- Locks a slide-in supply in its bay and lets go when its tab is squeezed; 40,000 a year.
- Datum: x = 0 on the supply's left outer face, inward positive; y = 0 at its rear face, into the bay positive; z = 0 at the latch's middle; mm.
- Wall: 1 thick. A seat on its inside at x = 1.8, y = 46 to 61, takes 2.5 rivets at y = 50 and 57. An opening runs from y = 4.5 to 16.8, 7 high.
- Catch in the bay: its face is at y = 6.5, flat from x = -1.8 outward to -3.1, with a 1.5 radius in to x = -0.3. The supply can shift 0.3 toward it. The latch must give way to the bay's edge as the supply goes in.
- Finger tab, moulded on: y = -22 to 2, 11.4 high, x = 1 to 4.6. It can move 3.6 inward at y = 0.
- Room inside: x up to 8 (6 beyond y = 52), z = ±8.5.
- Holds a 60 N pull; releases under 20 N.

Spring, barb and tab core can be one strip, so I use 0.8 mm spring stainless 301 from a progressive die. It is 15 mm wide and free over 56 mm to the tab's middle: 3EI/L³ = 2.1 N/mm.

The barb is a 5 mm tongue cut from the leaf and bent out at 30 degrees, which makes the ramp for going in. It is bent back to a 2.2 mm flat, so its end is square. It stands 2 mm out of the wall, and up to 0.5 mm of that bears on the catch's flat. About 3.8 mm at the tab then frees it, or 8 N. The crank is bent 2 degrees further than it sits, to hold the tab on the wall, and adds about 4 N.

A 60 N pull gives 60 x 4.7 / (5 x 0.8² / 6) = 530 MPa in the tongue, and turns the barb outward, deeper into its catch.

An 8 degree crank brings the leaf from its seat to the tab's middle. Two 3 mm holes key the moulding.

CAD program (CadQuery, mm):

```python
"""Latch leaf. A cranked leaf spring; its barb is a tongue bent out through the module's side, and back again so that its end is square"""

from math import radians, sin, tan
import cadquery as cq

RELIEF = 1.2
SHELL_T = 1.0
CAP_W = 3.6
CAP_Y = (-22, 2)
LEAF_T, LEAF_R, LEAF_W, LEAF_TIP_W, LEAF_Y = 0.8, 3.2, 15, 9, (-20.5, 61)
LEAF_X, LEAF_JOG, LEAF_JOG_Y = SHELL_T + CAP_W / 2, 8, 39  # middle plane, angle and start of its crank
LEAF_PAD_H, LEAF_RIVET_Y, LEAF_RIVET = 0.8, (50, 57), 2.5
BARB_W = 5
BARB_TIP_Y = 7
BARB_OUT = 2
BARB_FLAT = 2.2
BARB_ANGLE = 30
BARB_X = LEAF_T / 2 - BARB_OUT
BARB_ROOT_Y = BARB_TIP_Y + BARB_FLAT + (LEAF_X - BARB_X) / tan(radians(BARB_ANGLE))
Z = cq.Vector(0, 0, 1)


def about(middle, size):
    return middle - size / 2, middle + size / 2


def window(xs, us, vs, radius=0.5):
    """A rounded rectangle between two values on each axis of the sketch, extruded between two values of x."""
    return (
        cq.Workplane("YZ", origin=(xs[0], sum(us) / 2, sum(vs) / 2))
        .rect(us[1] - us[0], vs[1] - vs[0])
        .extrude(xs[1] - xs[0])
        .edges("|X")
        .fillet(radius)
    )


def folded(points, span, t, r):
    """Sheet whose middle runs through the points, bent at each corner, between two heights."""
    points = [cq.Vector(*p) for p in points]
    first = points[0] - Z.cross((points[1] - points[0]).normalized()) * (t / 2)
    sheet = cq.Workplane("XY", origin=(0, 0, span[0])).moveTo(first.x, first.y)
    # up the left side of the middle line, then back down the other
    for path in (points, points[::-1]):
        ways = [(b - a).normalized() for a, b in zip(path, path[1:])]
        start = path[0] + Z.cross(ways[0]) * (t / 2)
        sheet = sheet.lineTo(start.x, start.y)
        for corner, a, b in zip(path[1:], ways, ways[1:]):
            setback = (r + t / 2) * tan(a.getAngle(b) / 2)
            arc_start = corner - a * setback + Z.cross(a) * (t / 2)
            arc_end = corner + b * setback + Z.cross(b) * (t / 2)
            sheet = sheet.lineTo(arc_start.x, arc_start.y).tangentArcPoint((arc_end.x, arc_end.y), relative=False)
        end = path[-1] + Z.cross(ways[-1]) * (t / 2)
        sheet = sheet.lineTo(end.x, end.y)
    return sheet.close().extrude(span[1] - span[0])


root_x = SHELL_T + LEAF_PAD_H + LEAF_T / 2
jog_end = LEAF_JOG_Y + (LEAF_X - root_x) / tan(radians(LEAF_JOG))
barb_l = BARB_FLAT + (LEAF_X - BARB_X) / sin(radians(BARB_ANGLE))

leaf = folded(
    [(LEAF_X, CAP_Y[1] + 0.5), (LEAF_X, LEAF_JOG_Y), (root_x, jog_end), (root_x, LEAF_Y[1])],
    about(0, LEAF_W), LEAF_T, LEAF_R,
)
leaf = leaf.union(window(about(LEAF_X, LEAF_T), (LEAF_Y[0], CAP_Y[1] + 3), about(0, LEAF_TIP_W), 1.5))

leaf = leaf.cut(window((0, 5), (BARB_ROOT_Y - barb_l - RELIEF, BARB_ROOT_Y + 1.5), about(0, BARB_W + 2.2), 0.4))
rivets = cq.Workplane("YZ").pushPoints([(y, 0) for y in LEAF_RIVET_Y]).circle(LEAF_RIVET / 2 + 0.05).extrude(5)
keys = cq.Workplane("YZ").pushPoints([(-14, 0), (-6, 0)]).circle(1.5).extrude(5)  # keys for the cap
leaf = leaf.cut(rivets).cut(keys)

barb = folded(
    [(BARB_X, BARB_TIP_Y), (BARB_X, BARB_TIP_Y + BARB_FLAT), (LEAF_X, BARB_ROOT_Y), (LEAF_X, BARB_ROOT_Y + 3)],
    about(0, BARB_W), LEAF_T, LEAF_R,
)
result = leaf.union(barb)
```
